We need the visible front of a dryer's head: it surrounds the bowl's mouth and carries door hinge and controls. Datum is the bowl's centre on the front face, x right, y up.

- Bowl rim: stainless, 408 outside, flush with the front.
- Two stainless hinge blocks, 31 long, at (-205.5, ±86.5). Each has an upright tongue, 24 x 8 with round ends, 2 deep.
- Lamps, M8 necks: x -199, y 212.5, 196.25 and 180.
- Buttons, M16 necks: (±171, -198.5).
- Door sensor, M5 x 0.5 body: (202, 66).
- Hose grommet, 6.4 neck: (-203, -123.5).
- The frame's cheeks bear on the back at x 187 to 215 either side, y -205 to -140.

The surrounding shroud leaves x ±225.5 and y -249 to 220.6. The head sways a few tenths inside it and must not touch.

The open door weighs 5 kg, its centre 205.5 from the hinge, which loads each block with 5 x 9.81 x 205.5 / 173 = 58 N. Surfaces are wiped, and wet wafers pass. Build rate: 150 a year.

One flat sheet can hold all of this. I take brushed 304, 4 mm thick, which bears wet handling and can be welded to rim and hinge blocks. A laser cuts the outline and every opening in one clamping, so hinge and rim lie true to each other.

The plate is 444 x 466. It keeps 3.5 mm from the shroud at the sides and more than 1.5 above and below, enough for a sway of tenths.

The bowl's opening is 408.2, a 0.1 mm gap for the weld. Two slots, 24.1 x 8.1, take the blocks' tongues and place them without a jig. Lamps and buttons get 0.2 mm of play. The sensor's hole is tapped, and 4 mm gives its fine thread eight turns. Nothing is cut where the cheeks bear.

A hinge block pulls 20.7 mm outside the rim's weld. Over the block's length the sheet bends with 58 x 20.7 / (31 x 4² / 6) = 15 MPa, far below the yield of about 210.

CAD program (CadQuery, mm):

```python
"""Faceplate. Its origin is the bowl's centre on the back face; the front, the brief's datum, lies at z = 4."""

import cadquery as cq

SIDES = (-1, 1)

FACE_HALF, FACE_LOW, FACE_HIGH, FACE_T = 222, -247, 219, 4
LAMPS, LAMP_THREAD = [(-199, 212.5 - 16.25 * k) for k in range(3)], 8
BUTTONS = [(s * 171, -198.5) for s in SIDES]
BUTTON_THREAD = 16
GROMMET_AT, DOOR_SENSOR_AT = (-203, -123.5), (202, 66)
RIM_R = 204
HINGE_X = -205.5
BLOCK_FROM = 71
BLOCK_LONG = 31
BLOCK_TONGUE = (24, 8)

result = (
    cq.Workplane("XY")
    .center(0, (FACE_LOW + FACE_HIGH) / 2)
    .rect(2 * FACE_HALF, FACE_HIGH - FACE_LOW)
    .extrude(FACE_T)
    .edges("|Z")
    .fillet(1.5)
    .faces(">Z")
    .workplane(origin=(0, 0, FACE_T))
    .pushPoints([(0, 0)])
    .hole(2 * RIM_R + 0.2)
    .pushPoints(LAMPS)
    .hole(LAMP_THREAD + 0.2)
    .pushPoints(BUTTONS)
    .hole(BUTTON_THREAD + 0.2)
    .pushPoints([GROMMET_AT])
    .hole(6.4)
    .pushPoints([DOOR_SENSOR_AT])
    .hole(5)
    .pushPoints([(HINGE_X, s * (BLOCK_FROM + BLOCK_LONG / 2)) for s in SIDES])
    .slot2D(BLOCK_TONGUE[0] + 0.1, BLOCK_TONGUE[1] + 0.1, 90)
    .cutThruAll()
)
```
